You are designing the face half of a toy robot's head. Datum: the midpoint between the ears; x left, y back, z up.

The rear half meets it at y 0. Both follow a body of revolution about x, with radius 20.1 in the middle, 16.2 at x 16 and 9.1 at x 26. Under each cheek, from about x ±12 to ±20, the rear half has a lip that reaches 0.8 forwards, 0.75 to 1.35 under the skin. Two 2 mm tapping screws, reaching y −6.8, come from behind at (±15.5, z 6.2), through other parts that end at y −2.4. A cap covers all above an arc from z 8 in the middle to 12.2 at x ±22.2. The ear rings have a 13.7 neck and a 15.2 flange, with 1.4 between flange and ring, inwards from x ±26. A lit visor, 46 wide and 7 to 12 high, between z −9 and 3, fits from inside; behind the window its flange stands 1 further out above and below. The body's top plate, 1.4 thick with a 17.0 hole, holds the neck; its upper face is at z −19.9. Lamp leads pass down through it.

Falls from 850 mm and a 70 N pull. 200,000 a year.

Because the halves part at y 0, neck groove and ear seats are half-rounds: the groove opens straight forwards, the seats straight backwards. The mould needs no slide, and ears and neck are trapped without fasteners. ABS takes falls well; the wall is 1.4.

The neck is 18.7 across, with a 16.8 groove for the body's plate and a 1.2 flange, 19.1 across, under it. A 70 N pull presses on that flange with about 1.2 MPa and bends it at its root with about 4 MPa, a tenth of what ABS bears. Its bore is 13.6, for the leads. The gate sits on the hidden end of the neck.

The visor's window has a bevel 1.2 wide at the skin and leaves the visor 0.8 under the skin, so a fall on the face meets the shell first. Two 4 mm bosses start at y −2.4 and give the screws 4.4 of bite. A groove along the seam takes a lip of the rear half. Three short slots form the mouth.

CAD program (CadQuery, mm):

```python
"""Head front."""

import math
import cadquery as cq

FRONT = (0, -1, 0)
SIDES = (1, -1)
WALL = 1.4
RIB = 1.2
DRAFT = 0.6
PLAY = 0.1
DISH = 0.1  # fall of a ring face that lies along the pull, for draft
TONGUE_IN, TONGUE_H = 0.75, 0.8  # lip of the seams
PILOT = 1.6
BOSS = 4
TOP_Z = 50
HEAD_Z = 69.9
SKULL = [(0, 20.1), (8, 19.3), (16, 16.2), (22, 12.2), (26, 9.1)]
CAP_LOW, CAP_END = 8, (22.2, 12.2)
VISOR = [(0, 2), (6, 2.1), (12, 2.6), (17, 3), (21, 1.7), (23.2, -2.3), (21.2, -6.6), (16.2, -9.1), (10.6, -7.8), (5, -5.8), (0, -5.3)]
VISOR_SUNK = 0.8
VISOR_BEVEL = 1.6
MOUTH, MOUTH_SLOT = [(2.7, -8.9), (3.9, -10.4), (2.7, -11.9)], 0.7  # width, height
EAR_X = SKULL[-1][0]
EAR_D = 17
TEMPLE_ROUND = 0.7  # the head's edge round each ear
EAR_NECK = 13.7
NECK_D = 18.7
NECK_GROOVE, NECK_BORE = 16.8, 13.6
HEAD_SCREWS = [(s * 15.5, 6.2) for s in SIDES]


def slope(degrees=DRAFT):
    return math.tan(math.radians(degrees))


def post(d, length, point, draft=DRAFT):
    """A round boss or core pin toward the front, d across where it starts; a negative draft narrows it."""
    end = d / 2 + length * slope(draft)
    return cq.Workplane(obj=cq.Solid.makeCone(d / 2, end, length, cq.Vector(*point), cq.Vector(*FRONT)))


def skull_points(inset=0):
    """Points of the head's profile from ear to ear, in (x, radius), that far under its skin."""
    points = [cq.Vector(x, r) for x, r in [(-x, r) for x, r in SKULL[:0:-1]] + SKULL]
    if not inset:
        return points
    line = cq.Edge.makeSpline(points)
    spots = []
    for k in range(13):
        along = line.tangentAt(k / 12)
        spots.append(line.positionAt(k / 12) + cq.Vector(along.y, -along.x) * inset)
    return spots


def skull_line(inset=0):
    """The head's profile as a curve."""
    return cq.Edge.makeSpline(skull_points(inset))


def skull(inset=0, plane="XZ", sweep=360):
    """The head as a solid, swept about X from the given plane."""
    points = skull_points(inset)
    return (
        cq.Workplane(plane)
        .spline(points)
        .lineTo(points[-1].x, 0)
        .lineTo(points[0].x, 0)
        .close()
        .revolve(sweep, (0, 0), (1, 0))
    )


def on_skull(x, z, line):
    """The point of the face at x, z."""
    k = next(k for k, p in enumerate(line) if p.x > x)
    a, b = line[k - 1], line[k]
    r = a.y + (b.y - a.y) * (x - a.x) / (b.x - a.x)
    return cq.Vector(x, -math.sqrt(r * r - z * z), z)


def visor_line(grow, y=0, inset=None):
    """The visor's outline, grown all round: flat at y, or laid on the face."""
    outline = VISOR + [(-x, z) for x, z in VISOR[-2:0:-1]]
    line = cq.Edge.makeSpline([cq.Vector(x, z) for x, z in outline], periodic=True)
    flat = []
    for k in range(40):
        along = line.tangentAt(k / 40)
        flat.append(line.positionAt(k / 40) + cq.Vector(-along.y, along.x) * grow)
    if inset is None:
        points = [cq.Vector(p.x, y, p.y) for p in flat]
    else:
        profile = skull_line(inset)
        face = [profile.positionAt(k / 100) for k in range(101)]
        points = [on_skull(p.x, p.y, face) for p in flat]
    return cq.Wire.assembleEdges([cq.Edge.makeSpline(points, periodic=True, parameters=list(range(41)))])


def seam_lip(outer, inner, height):
    """A strip of the seam between two lines of (x, z), standing toward the front."""
    return (
        cq.Workplane("XZ")
        .spline(outer)
        .lineTo(*inner[-1])
        .spline(inner[-2::-1], includeCurrent=True)
        .close()
        .extrude(height)
        .mirror("YZ", union=True)
    )


def head_seam(inset, more=0):
    line = skull_line(inset)
    spots = [line.positionAt(0.72 - more + (0.16 + 2 * more) * k / 4) for k in range(5)]
    return [(p.x, -p.y) for p in spots]


def crown():
    """What lies above the edge of the cap, which falls toward the front by the draft."""
    x, rise = CAP_END[0], CAP_END[1] - CAP_LOW
    r = (x * x + rise * rise) / (2 * rise)
    return (
        cq.Workplane("XZ", origin=(0, 50, r))
        .circle(r)
        .extrude(100)
        .rotate((0, 0, 0), (1, 0, 0), DRAFT)
        .translate((0, 0, CAP_LOW))
    )


NECK_TOP = TOP_Z - HEAD_Z + PLAY / 2
NECK_SEAT = NECK_TOP - WALL - 2 * PLAY
NECK_END = NECK_SEAT - RIB
EAR_INSIDE = EAR_X - RIB - PLAY


def ear_ends(x):
    """What lies between the two ear seats, which are shallow cones for draft."""
    r, far = EAR_NECK / 2, 30
    fall = DISH * (far - r) / 2
    outline = [(0, -x - DISH), (r - 2, -x - DISH), (far, fall - x), (far, x - fall), (r - 2, x + DISH), (0, x + DISH)]
    return (
        cq.Workplane("XZ")
        .polyline([(along, radius) for radius, along in outline])
        .close()
        .revolve(360, (0, 0), (1, 0))
    )


def head_half(room):
    """The front half of the head with its neck, and the seats of ears and cap."""
    shell = (
        skull(0, "XZ", 180)
        .intersect(ear_ends(EAR_X))
        .edges()
        .filter(lambda e: e.Length() > EAR_D and e.BoundingBox().xlen < DISH)
        .fillet(TEMPLE_ROUND)
    )
    r, groove = NECK_D / 2, NECK_GROOVE / 2
    neck = (
        cq.Workplane("XZ")
        .polyline([
            (0, NECK_END),
            (NECK_BORE / 2 - 0.2, NECK_END),
            (r + 0.2, NECK_END + DISH),
            (r + 0.2, NECK_SEAT - DISH),
            (groove, NECK_SEAT),
            (groove, NECK_TOP),
            (r, NECK_TOP + DISH),
            (r, -14),
            (0, -14),
        ])
        .close()
        .revolve(180, (0, 0), (0, -1))
    )
    half = neck.union(shell).cut(room)
    half = half.cut(cq.Workplane("XY", origin=(0, 0, NECK_END - 1)).circle(NECK_BORE / 2).extrude(10))
    for s in SIDES:
        ear = cq.Workplane("YZ", origin=(s * (EAR_INSIDE - 0.5), 0, 0)).circle(EAR_NECK / 2 + PLAY).extrude(s * 3)
        half = half.cut(ear)
    return half.cut(crown())


room = skull(WALL, "XY").intersect(ear_ends(EAR_INSIDE))
for x, z in HEAD_SCREWS:
    room = room.cut(post(BOSS, 15, (x, -2 * RIB, z)))

front = head_half(room)
window = [visor_line(0, -4), visor_line(0, inset=VISOR_SUNK), visor_line(VISOR_BEVEL, inset=-0.25), visor_line(VISOR_BEVEL, -25)]
front = front.cut(cq.Workplane(obj=cq.Solid.makeLoft(window, True)))
for width, z in MOUTH:
    front = front.cut(cq.Workplane("XZ", origin=(0, -10, z)).slot2D(width, MOUTH_SLOT).extrude(10))
for x, z in HEAD_SCREWS:
    front = front.cut(post(PILOT, 9.5, (x, -2 * RIB, z), -DRAFT))
front = front.cut(seam_lip(head_seam(TONGUE_IN - PLAY, 0.005), head_seam(WALL + 0.5, 0.005), TONGUE_H + PLAY))

result = front
```
